The part is the moving element of the valve that sends drive gas to one side of a pump and vents the other.

It runs in a hardened sleeve of 18 mm bore. From the sleeve's middle:
- rows of 5.5 mm holes at -26, -13, 0, 13 and 26 mm: supply, left chamber, exhaust, right chamber, supply;
- signal holes, 3 mm, at ±52.5 mm, which must stay open at both ends of travel;
- rubber stops, 16 mm across, with faces at ±57.5 mm.

It travels 13 mm, thrown by gas at up to 8.6 bar on one end, nine times a second or more. At each end of travel one chamber is joined to supply and the other to exhaust. Low friction matters, as does little leakage. The gas may be damp and is not lubricated. Make 2,000 a year.

Sliding seals would have to cross 5.5 mm holes nine times a second, so I leave them out and seal by fit. The spool is stainless 420, turned, hardened to 52 HRC and ground to 17.97 mm, which leaves 0.03 mm in the bore.

The stops are 115 mm apart and the travel is 13 mm, so the length is 102 mm. Three grooves, each 19 mm long and cut to 11 mm diameter, join neighbouring ports. The two lands between them are 7 mm long. At either end of travel each stands in the 7.5 mm between two rows of holes, with 0.25 mm to spare on both sides. In the middle it covers a chamber's row completely, so supply never blows straight to exhaust.

The last 7 mm at each end is a nose of 11 mm diameter. It meets the rubber stop while gas from the signal hole still reaches the spool's end round it. At 8.6 bar the ring round the nose starts the spool with at least 136 N; once the nose lifts, the full 18 mm end pushes with 219 N. At lower pressure both fall in proportion.

The model, in CadQuery:

```python
"""Main spool."""

import cadquery as cq

PORT_PITCH = 13
LAND = 7
MAIN_PORTS = [k * PORT_PITCH for k in range(-2, 3)]  # supply, left chamber, exhaust, right chamber, supply
SPOOL_D, SPOOL_PLAY, SPOOL_X, NOSE_L, NECK_D = 18, 0.03, 51, 7, 11


def grooves(body, centres, width, root):
    """Turned grooves along z."""
    for z in centres:
        ring = (
            cq.Workplane("XY", origin=(0, 0, z))
            .circle(root)
            .circle(root / 2)
            .extrude(width / 2, both=True)
        )
        body = body.cut(ring)
    return body


r, nose = (SPOOL_D - SPOOL_PLAY) / 2, SPOOL_X - NOSE_L
spool = (
    cq.Workplane("XY")
    .circle(NECK_D / 2)
    .extrude(SPOOL_X, both=True)
    .union(cq.Workplane("XY").circle(r).extrude(nose, both=True))
)
spool = grooves(spool, MAIN_PORTS[::2], 2 * PORT_PITCH - LAND, NECK_D)

result = spool
```
